Each of a robot's two curved sliding doors needs a toothed segment that turns it 96° about the body's axis. It is screwed to the door's inside, which has a radius of 171 mm and spans 106°, by three M3 screws from outside at -45°, 0 and 45°, 13 mm from the deck, with a rail below 8 mm and a container beyond 20 mm. The pinion has 20 teeth of module 2, is centred 140 mm from the axis and passes on at most 4.8 N m at the door. Two reflective sensors, their faces at radius 154.5 mm and with a range of 6 mm, must see the segment's ends when the door is shut or open. It runs dry. With two per robot, 600 a year.

The pinion's centre at 140 mm and its 20 mm pitch radius give a pitch radius of 160 mm: internal teeth, 160 to the full circle, so 8 to 1.

White acetal suits it. It runs on a metal pinion without grease, and it reflects well for the sensors. The load is small: 4.8/0.16 = 30 N, or about 5 MPa at a tooth's root in 8 mm of width. Laser cutting from plate is accurate enough for this, with 0.5 mm of backlash cut in.

There are 46 tooth gaps. At each end a plain land about 4 mm long remains at radius 158 mm, 3.5 mm from the sensor's face.

The three M3 threads run in radially from the back. The ring is only 8.5 mm deep behind the gaps, so each hole points at the middle of a tooth and gets 7.8 mm of thread without breaking through.

The part in FreeCAD (millimetres):

```python
"""Door sector."""

import math
import FreeCAD as App
import Part
from FreeCAD import Vector

SECTOR_TAP = (3, 7.8, 8.6)
PITCH = {3: 0.5, 4: 0.7, 5: 0.8, 6: 1}


def polar(r, angle):
    return r * math.sin(math.radians(angle)), -r * math.cos(math.radians(angle))


DOOR_R = 171
DOOR_T = 3
DOOR_HALF = 53
MODULE = 2
RING_TEETH = 160
PRESSURE_ANGLE = 20
BACKLASH = 0.5
SECTOR_Z, SECTOR_T, SECTOR_SCREWS = 9, 8, (-45, 0, 45)


def cos(a):
    return math.cos(math.radians(a))


def tan(a):
    return math.tan(math.radians(a))


def radial(r, angle, z):
    """A place on a round wall, its z pointing outward and its y up."""
    turn = App.Placement(Vector(0, 0, 0), App.Rotation(Vector(0, 0, 1), angle))
    return turn * App.Placement(Vector(0, -r, z), App.Rotation(Vector(1, 0, 0), 90))


def bore(shape, d, depth, places, tip=False):
    """Holes that run along -z of each place, in the given shape; tip: they end in the drill's point."""
    # The cutter starts outside the round wall
    tools = [Part.makeCylinder(d / 2, depth + DOOR_T, Vector(0, 0, -depth))]
    if tip:
        height = d / 2 / tan(59)
        tools.append(Part.makeCone(0, d / 2, height, Vector(0, 0, -depth - height)))
    for p in places:
        for tool in tools:
            shape = shape.cut(tool.transformed(p.toMatrix()))
    return shape


def tapped(shape, d, thread, depth, places):
    shape = bore(shape, d, thread, places)
    return bore(shape, d - PITCH[d], depth, places, tip=True)


SECTOR_HOLES = [radial(DOOR_R, a, SECTOR_Z + SECTOR_T / 2) for a in SECTOR_SCREWS]


def flank(teeth, r, thickness):
    """Half the angle of an involute tooth at radius r, if it is that thick on its pitch circle."""
    pitch = MODULE * teeth / 2
    inv = lambda a: math.tan(a) - a
    return math.degrees(thickness / 2 / pitch + inv(math.radians(PRESSURE_ANGLE)) - inv(math.acos(min(pitch * cos(PRESSURE_ANGLE) / r, 1))))


pitch, step = MODULE * RING_TEETH / 2, 360 / RING_TEETH
tip, root, count = pitch - MODULE, pitch + 1.25 * MODULE, int(DOOR_HALF / step)
wide, narrow = (flank(RING_TEETH, r, math.pi * MODULE / 2 + BACKLASH) for r in (tip, root))
gaps = [polar(r, (k + 0.5) * step + a) for k in range(-count, count) for r, a in ((tip, -wide), (root, -narrow), (root, narrow), (tip, wide))]

outline = [polar(DOOR_R, -DOOR_HALF), polar(tip, -DOOR_HALF), *gaps, polar(tip, DOOR_HALF), polar(DOOR_R, DOOR_HALF)]
points = [Vector(x, y, SECTOR_Z) for x, y in outline]
teeth = Part.makePolygon(points)
arc = Part.Arc(points[-1], Vector(*polar(DOOR_R, 0), SECTOR_Z), points[0]).toShape()
part = Part.Face(Part.Wire(teeth.Edges + [arc])).extrude(Vector(0, 0, SECTOR_T))
part = tapped(part, *SECTOR_TAP, SECTOR_HOLES)

result = part
Part.show(result)
```
